Field crews change a spray drone's 6 kg battery by sliding it out to the rear on a carrier, by hand and in gloves, 3,000 drones a year. The pack is 152 mm wide and lies from y = -110 to 105 mm (y rearward) in a bay 168 mm wide on top of the tank; two straps, 25 × 1.5 mm, go round carrier and pack at y = -55 and 50 mm. At the front a headed screw with a 5 mm shoulder stands up at y = -120 mm, and at the rear a hand screw enters an M4 thread at y = 150 mm; both screws go into inserts in the plastic tank, each of which may stray by 1.5 mm; flight loads the carrier with up to 118 N, and spray drips on it.

The carrier lies on its straps along the bay's floor, so it hardly bends, and 2 mm sheet is enough. 5052 aluminium resists the spray, and anodising helps. Laser cutting needs no tool at this number.

The plate is 160 mm wide, 4 mm clear of the bay on each side. Its front ends in an open 5.5 mm slot with a flared mouth, which finds the shoulder screw and slides under its head. The tail narrows to a tongue with a 7 mm hole for a metal bush, so that the hand screw clamps metal on metal. The front slot runs on to y = -114.25 mm, 3.25 mm behind the shoulder, because the tank's two inserts can lie 3 mm too close together. If it ended at -117.25 mm, the shoulder in its slot and the M4 screw in the bush's 4.5 mm bore would give 0.25 mm each, 0.5 mm in all, and the hand screw could miss its thread by 2.5 mm; the longer slot makes that 3.5 mm in all. With true inserts the plate can be pushed 3.25 mm past its place, so the crew draws it back until the hand screw enters, and that screw then keeps it from sliding forward too.

Straps pass through 32 × 4 mm slots 68 mm from the centre line; a second row lies 9 mm further in. Rows of slanting slots save mass. The outline and strap slots are chamfered 0.4 mm on both faces, for gloves and webbing. One rear screw is all that stops the plate from sliding back.

The part in build123d (millimetres):

```python
"""Battery plate."""

from build123d import *

CLEAR = {3: 3.4, 4: 4.5, 5: 5.5, 6: 6.6}
PLATE_W, PLATE_FROM, PLATE_TO, PLATE_T, PLATE_CORNER = 160, -114, 136, 2, 10
PLATE_TAB = 22
LATCH_Y = 150
PLATE_SCREW_Y = -120
SHOULDER_D = 5
INSERT_STRAY = 1.5  # of each insert in the tank; the front slot runs back by twice this
PLATE_SLOT_YS = (-50, 20, 90)
SLOT_MOUTH = 16
PLATE_BUSH_D = 7
PLATE_BREAK = 0.4
STRAP_X = 68
STRAP_YS = (-55, 50)
WEBBING_W = 25
CUT = Mode.SUBTRACT


def both_sides(half):
    return [*half, *[(-x, y) for x, y in half[::-1]]]


def anticlockwise(points):
    area = sum(a[0] * b[1] - b[0] * a[1] for a, b in zip(points, points[1:] + points[:1]))
    return points if area > 0 else points[::-1]


def outline(points, radius=0):
    with BuildSketch() as sketch:
        Polygon(*anticlockwise(list(points)), align=None)
        if radius:
            fillet(sketch.vertices(), radius)
    return sketch.face()


def plate_rims(face):
    """The edges of a face of the plate that hands and straps meet: its outline and the straps' slots."""
    return [face.outer_wire(), *[wire for wire in face.inner_wires() if abs(wire.bounding_box().center().X) > STRAP_X - 10]]


raw = False

nose = PLATE_SCREW_Y - 9
half = [(PLATE_TAB - 4, nose), (PLATE_TAB + 10, PLATE_FROM), (PLATE_W / 2, PLATE_FROM), (PLATE_W / 2, PLATE_TO), (PLATE_TAB + 14, PLATE_TO), (PLATE_TAB, LATCH_Y + 14)]
with BuildPart() as part:
    with BuildSketch():
        add(outline(both_sides(half), PLATE_CORNER))
        for side in (-1, 1):
            with Locations(*[(side * 32, y) for y in range(-70, 111, 20)]):
                SlotOverall(46, 6, rotation=-side * 35, mode=CUT)
            with Locations(*[(side * x, y) for x in (STRAP_X, STRAP_X - 9) for y in STRAP_YS], (side * STRAP_X, 115)):
                SlotOverall(WEBBING_W + 7, 4, rotation=90, mode=CUT)
        with Locations(*[(0, y) for y in PLATE_SLOT_YS]):
            SlotOverall(32, 4, rotation=90, mode=CUT)
        with Locations((0, LATCH_Y)):
            Circle(PLATE_BUSH_D / 2, mode=CUT)
        with Locations((0, PLATE_SCREW_Y - 5 + INSERT_STRAY)):
            SlotCenterToCenter(10 + 2 * INSERT_STRAY, CLEAR[SHOULDER_D], rotation=90, mode=CUT)  # it slides under the front screw's head
        add(outline(both_sides([(SLOT_MOUTH / 2, nose), (1, PLATE_SCREW_Y)])), mode=CUT)
    extrude(amount=PLATE_T)
    if not raw:
        chamfer([edge for face in part.faces().filter_by(Plane.XY) for rim in plate_rims(face) for edge in rim.edges()], PLATE_BREAK)

result = part.part
```
